The deck is the top plate of a small inspection rover. It carries a snake arm, a camera stand and an electronics tray. Datum: its centre, x across, y along.

- Arm foot at (0, -176): 54 mm across, with an 11.9 mm spigot 2 mm long. Four M4 screws come from below on a 26 mm circle, at 80° from x and every quarter turn. The arm puts up to 8.8 N·m into it.
- End beams below, 154 mm wide, outer faces at y = ±215: M3 at (±66, ±207).
- Frame flanges below: M3 at (±62, ±182).
- Tray standoffs above, screwed from below: M3 at (±62, -90) and (±62, 40).
- Camera stand above: M3 at (±33, 128.1) and (±33, 172.1), with no reach from below for a nut.
- Cables pass at (-34, -11) in a grommet for a 20 mm hole.
- Two a year, for dry, dusty use.

Everything here bolts to flat faces, so the deck is a flat plate, laser-cut from 6061 and then tapped. No bend is needed, because the frame and end beams below give the stiffness.

The outline is 154 by 430 mm, flush with the end beams, with 2 mm corners. Thickness is 3.04 mm: the camera stand's M3 screws have no nuts, and this gives them six turns of thread.

The arm's foot is centred by its spigot in a 12.1 mm hole, so its four screws can have 4.5 mm clearance holes. Tipping about the foot's edge, 8.8 N·m pulls the most loaded screw with about 100 N, which is little for M4.

All other M3 screws pass through 3.4 mm holes into threads in the neighbours. The cable hole is a plain 20 mm circle for the grommet.

CAD program (CadQuery, mm):

```python
"""Deck."""

import math
import cadquery as cq

ARM_Y = -176
ARM_ROLL = 35
FOOT_SPIGOT = 12
FOOT_PCD = 26
SERVO_L = 40.4
SERVO_AXIS = 10.1
DECK_W = 154
DECK_L = 430
DECK_T = 3.04
DECK_CORNER = (66, 207)
DECK_SCREW = (62, 182)
TRAY_SCREWS = (-90, 40)
TRAY_HOLE = 20
TRAY_HOLE_AT = (-34, -11)
PAN_Y = 140
STAND_SCREW = (33, 22)
SIDES = (1, -1)


def polar(r, angle, centre=(0, 0)):
    return centre[0] + r * math.cos(math.radians(angle)), centre[1] + r * math.sin(math.radians(angle))


SERVO_MID = SERVO_AXIS - SERVO_L / 2
FOOT_HOLES = [polar(FOOT_PCD / 2, ARM_ROLL + 180 + 45 + 90 * k, (0, ARM_Y)) for k in range(4)]
STAND_HOLES = [(i * STAND_SCREW[0], PAN_Y - SERVO_MID + j * STAND_SCREW[1]) for i in SIDES for j in SIDES]
TRAY_HOLES = [(s * DECK_SCREW[0], y) for s in SIDES for y in TRAY_SCREWS]
DECK_HOLES = [(i * x, j * y) for x, y in (DECK_CORNER, DECK_SCREW) for i in SIDES for j in SIDES]

deck = (
    cq.Workplane("XY")
    .box(DECK_W, DECK_L, DECK_T, centered=(True, True, False))
    .edges("|Z")
    .fillet(2)
    .faces(">Z")
    .workplane(origin=(0, 0, 0))
    .pushPoints([TRAY_HOLE_AT])
    .hole(TRAY_HOLE)
    .pushPoints([(0, ARM_Y)])
    .hole(FOOT_SPIGOT + 0.1)
    .pushPoints(FOOT_HOLES)
    .hole(4.5)
    .pushPoints(DECK_HOLES + TRAY_HOLES)
    .hole(3.4)
    .pushPoints(STAND_HOLES)
    .hole(3)
)

result = deck
```
